- Job: push the left half of a robot's bumper forward, and block a light beam when the bumper is hit.
- Datum: pivot axis, at the shoulder of its post. x is outward, y rearward, z up.
- Post: 4.8 diameter, 5.3 high; a washer of 6 diameter closes its top.
- Bumper: inner face of radius 139, centred at x -42, y 116.7. It moves 4 mm rearward.
- Spring: 5 outside, 4.1 inside, 15 long as fitted, along y at x 11.5, z 2.5. Its fixed end is at y 18.1. It pushes with 2.6 N at rest and 3.2 N at full travel.
- Beam: infrared, at x -6.3, y 19.7, in a slot 3 wide, open from below between z 14.6 and 18.6. It must break within the first 2 mm of bumper travel.
- A fixed rest stands at x 1.5 to 7.7, y 15.6 to 17.2, up to z 4.
- 100,000 a year, in house dust, without grease.

This lever rubs on its post and on the bumper without grease, so it is moulded in acetal. The acetal is coloured with carbon black, as natural acetal would let infrared through the flag.

The arm is 32 mm long and ends in a round nose of 2.5 radius, which rolls and slides along the curved bumper. With the spring at 11.5 mm, 2.6 N becomes 2.6 x 11.5 / 32 = 0.9 N at the bumper. Where the arm leaves the spring seat it is 3 wide and 5 high. At full travel it sees about 3 MPa there.

A second arm runs 20 mm rearward and carries a flag, 1.5 thick at its foot and 1.1 at its top, which rises to z 18 in the slot. It stands 0.9 short of the beam, so it breaks it after 2.6 degrees, or about 1.5 mm of bumper travel. The side of this arm meets the fixed rest when the bumper is off.

A tongue 3 wide and 2 thick enters the spring and keeps it on its seat. Nose and spring seat are cored out, to keep the walls even.

CAD program (FreeCAD, mm):

```python
"""Left paddle."""

import FreeCAD as App
import Part
from FreeCAD import Vector
from math import acos, atan2, cos, degrees, hypot, radians, sin, sqrt, tan


def step(start, length, angle, z):
    return Vector(start[0] + length * cos(radians(angle)), start[1] + length * sin(radians(angle)), z)


RIB_DRAFT = 0.6
BUMPER_R = 141
BUMPER_WALL = 1.8
BUMPER_Z = 14
PADDLE, PADDLE_Z, PADDLE_H, PADDLE_TIP_X, PADDLE_TIP_R = (42, -116.7), 28, 5, 74, 2.5
PADDLE_SPRING_X = 53.5
PADDLE_SEAT_Y = -98.6
PADDLE_SPRING_L = 15
BUMP_SENSOR, FLAG_GAP = (35.7, -97), 0.9  # the flag reaches the beam after 0.9, which is 2.6 degrees of the paddle
BOARD_Z = 48


def inset(z0, z1):
    """How far a drafted wall moves in between z0 and z1."""
    return abs(z1 - z0) * tan(radians(RIB_DRAFT))


def disc(d, z0, z1, x=0, y=0):
    """A disc of diameter d at z0, narrower at z1 by the draft."""
    return Part.makeCone(d / 2, d / 2 - inset(z0, z1), abs(z1 - z0), Vector(x, y, z0), Vector(0, 0, z1 - z0))


def rect(x0, x1, y0, y1, height):
    """A block standing on z = 0, narrower at the top by the draft."""
    t = inset(0, height)
    # makeWedge narrows along y, so it is drawn lying down and then stood up
    wedge = Part.makeWedge(x0, 0, -y1, -y1 + t, x0 + t, x1, height, -y0, -y0 - t, x1 - t)
    wedge.rotate(Vector(0, 0, 0), Vector(1, 0, 0), 90)
    return wedge


def belt(circles, z0, z1):
    """A belt round circles (x, y, r), given anticlockwise at z0, narrower at z1 by the draft."""
    pairs = list(zip(circles, circles[1:] + circles[:1]))
    normal = [degrees(atan2(b[1] - a[1], b[0] - a[0]) - acos((a[2] - b[2]) / hypot(b[0] - a[0], b[1] - a[1]))) for a, b in pairs]
    levels = [(z0, 0), (z1, inset(z0, z1))]
    faces = []
    outlines = [[], []]
    for k, (a, b) in enumerate(pairs):
        wrap = (normal[k] - normal[k - 1]) % 360
        starts, ends, nexts = [], [], []
        for outline, (z, t) in zip(outlines, levels):
            start, middle, end = [step(a, a[2] - t, normal[k] - wrap * part, z) for part in (1, 0.5, 0)]
            following = step(b, b[2] - t, normal[k], z)
            outline.append(Part.Arc(start, middle, end).toShape())
            outline.append(Part.makeLine(end, following))
            starts.append(start)
            ends.append(end)
            nexts.append(following)
        faces.append(Part.makeLine(*starts).revolve(Vector(a[0], a[1], 0), Vector(0, 0, 1), wrap))
        faces.append(Part.Face(Part.makePolygon([ends[0], nexts[0], nexts[1], ends[1], ends[0]])))
    faces += [Part.Face(Part.Wire(outline)) for outline in outlines]
    shell = Part.Shell(faces)
    if shell.Volume < 0:
        shell.reverse()
    return Part.Solid(shell)


def poly(points, z0, z1):
    corners = [Vector(x, y, z0) for x, y in points]
    return Part.Face(Part.makePolygon(corners + corners[:1])).extrude(Vector(0, 0, z1 - z0))


def bumper_radius(z):
    return BUMPER_R - (z - BUMPER_Z) * tan(radians(RIB_DRAFT))


reach = bumper_radius(PADDLE_Z + PADDLE_H) - BUMPER_WALL - PADDLE_TIP_R
tip = (PADDLE_TIP_X - PADDLE[0], -sqrt(reach ** 2 - PADDLE_TIP_X ** 2) - PADDLE[1])
flag_y, seat_x, seat_y = BUMP_SENSOR[1] + 0.3 - PADDLE[1], PADDLE_SPRING_X - PADDLE[0], PADDLE_SEAT_Y - PADDLE_SPRING_L - PADDLE[1]
flag_x = BUMP_SENSOR[0] + FLAG_GAP - 0.17 - PADDLE[0]

paddle = disc(8, 0, PADDLE_H).multiFuse([
    belt([(0, 0, 1.6), (tip[0] - 1, tip[1], 1.4)], 0, PADDLE_H),
    disc(2 * PADDLE_TIP_R + 0.1, 0, PADDLE_H, *tip),
    rect(-1.2, 1.2, 0, flag_y + 0.5, PADDLE_H),
    rect(flag_x, 1.4, flag_y - 0.75, flag_y + 0.75, BOARD_Z - 2 - PADDLE_Z),
    rect(seat_x - 3, seat_x + 3, 0, seat_y + 0.03, PADDLE_H),
    poly([(seat_x - 1.5, 1), (seat_x + 1.5, 1), (seat_x + 1.5, seat_y + 2), (seat_x + 0.8, seat_y + 3), (seat_x - 0.8, seat_y + 3), (seat_x - 1.5, seat_y + 2)], PADDLE_H / 2 - 1, PADDLE_H / 2 + 1),
]).removeSplitter()

paddle = paddle.cut(disc(5.1, PADDLE_H, 0))
x0, x1, y0, y1, r = seat_x - 2, seat_x + 2, 0.4, seat_y - 1.2, 0.4
paddle = paddle.cut(belt([(x0 + r, y0 + r, r), (x1 - r, y0 + r, r), (x1 - r, y1 - r, r), (x0 + r, y1 - r, r)], PADDLE_H, 1.5))
paddle = paddle.cut(Part.makeCylinder(1, PADDLE_H - 1.5, Vector(tip[0], tip[1], 1.5)))

result = paddle.removeSplitter()
Part.show(result)
```
